Holds the upright pivot pin of one steered wheel on a small robot, and limits its steering.

- Datum: pin axis, level with the deck's underside; heights in mm from there.
- Mounting face: upright, 13.5 inboard of the pin, reaching down to −32. Two M3 screws at height −12, 13 fore and aft of the pin.
- Pin: 4 mm rod, turning. A collar under the bracket, its top at −32, carries the weight; a spacer above starts at 2.1.
- Stop: the steering arm has a round lug, 5 across and centred 16.5 from the pin, which points inboard when running straight. Its underside is at 7.1. It must stop at 40° either way.
- Wheel load: 6 N, 20 N in bumps, 27 outboard of the pin. A snagged wheel turns the pin with 0.24 N·m.
- 600 a year.

The pin needs two bearings far apart and exactly in line. A channel folded from 1.6 mm 5052 gives both: its ears are 33.6 mm apart over the outside, and their 4.1 mm holes are drilled and reamed together after folding. A bump's 20 N × 27 mm then puts only about 17 N sideways on each ear.

The ears end in a 10 mm radius round the pin. Above the lower ear the back widens to 36 mm for the two screws.

The same blank makes the steering stop. Two fingers, 5 mm wide, rise from the back to 9.5 mm above the datum, so they overlap the lug by 2.4 mm. Their inner edges are 13.1 mm fore and aft of the pin, where the lug arrives at 40°. A snagged wheel presses with 240/12.6 = 19 N, about 33 MPa at the finger's root.

Slots between fingers and upper ear let the ear fold while the fingers stay upright.

The model, in CadQuery:

```python
"""Steering bracket. A channel with its back on x = 0 and the kingpin's holes in both ears.

The back lies against the mounting face, a flange of the deck, and x points outboard: the pin's axis is at x = 13.5.
z = 0 is the lower ear's underside, 32 under the brief's datum; FLANGE_SCREW_Z and FINGER_TOP count from that datum.
"""

import math

import cadquery as cq

SIDES = (-1, 1)  # fore and aft of the pin
SHEET = 1.6
BEND_R = 2
BEND_OUT = BEND_R + SHEET
CORNER_R = 2
M3_CLEAR = 3.4
TAIL_HALF = 65  # over the flanges
FLANGE_DEPTH = 32
EAR_R = 10
FLANGE_SCREW_Z, FLANGE_SCREW_PITCH = -12, 26
ROD_SLIP = 4.1
KINGPIN_X = 78.5
STEER_STOP = 40
LUG_REACH, LUG_D, FINGER_W, FINGER_TOP = 16.5, 5, 5, 9.5

FLANGE_SCREW_YS = [side * FLANGE_SCREW_PITCH / 2 for side in SIDES]  # from the kingpin


def angle_section(foot, leg):
    """A folded angle with its outer corner at the origin, the foot along +x and the leg along +z."""
    return (
        cq.Workplane("XZ")
        .moveTo(BEND_OUT, 0)
        .lineTo(foot, 0)
        .lineTo(foot, SHEET)
        .lineTo(BEND_OUT, SHEET)
        .tangentArcPoint((SHEET, BEND_OUT), relative=False)
        .lineTo(SHEET, leg)
        .lineTo(0, leg)
        .lineTo(0, BEND_OUT)
        .tangentArcPoint((BEND_OUT, 0), relative=False)
        .close()
    )


EAR_REACH = KINGPIN_X - TAIL_HALF
FORK_HEIGHT = FLANGE_DEPTH + SHEET
# from the kingpin to the edge that the lug meets
FINGER_Y = round(LUG_REACH * math.sin(math.radians(STEER_STOP)) + LUG_D / 2, 1)
WING_FOOT, WING_RELIEF = FLANGE_DEPTH + FLANGE_SCREW_Z - 6, FORK_HEIGHT - BEND_OUT - 1  # up the bracket's back


def bracket_wings():
    """The back widens for its screws, and rises in a finger on each side of the upper ear."""
    edge = FINGER_Y + FINGER_W
    top = FLANGE_DEPTH + FINGER_TOP
    return (
        cq.Workplane("YZ")
        .moveTo(0, WING_FOOT)
        .lineTo(edge - CORNER_R, WING_FOOT)
        .tangentArcPoint((edge, WING_FOOT + CORNER_R), relative=False)
        .lineTo(edge, top - CORNER_R)
        .tangentArcPoint((edge - CORNER_R, top), relative=False)
        .lineTo(FINGER_Y, top)
        .lineTo(FINGER_Y, WING_RELIEF)
        .tangentArcPoint((EAR_R, WING_RELIEF), relative=False)
        .lineTo(0, WING_RELIEF)
        .mirrorY()
    )


# Both ears are on one bracket, so that their holes can be reamed in line
pin_axis = cq.Workplane("XY", origin=(EAR_REACH, 0, 0))
bracket = (
    angle_section(EAR_REACH, FORK_HEIGHT / 2)
    .extrude(EAR_R, both=True)
    .union(pin_axis.circle(EAR_R).extrude(SHEET))
    .mirror("XY", (0, 0, FORK_HEIGHT / 2), union=True)
    .cut(pin_axis.circle(ROD_SLIP / 2).extrude(FORK_HEIGHT))
    .union(bracket_wings().extrude(SHEET))
)

screw_holes = (
    cq.Workplane("YZ")
    .pushPoints([(y, FLANGE_DEPTH + FLANGE_SCREW_Z) for y in FLANGE_SCREW_YS])
    .circle(M3_CLEAR / 2)
    .extrude(SHEET)
)

result = bracket.cut(screw_holes)
```
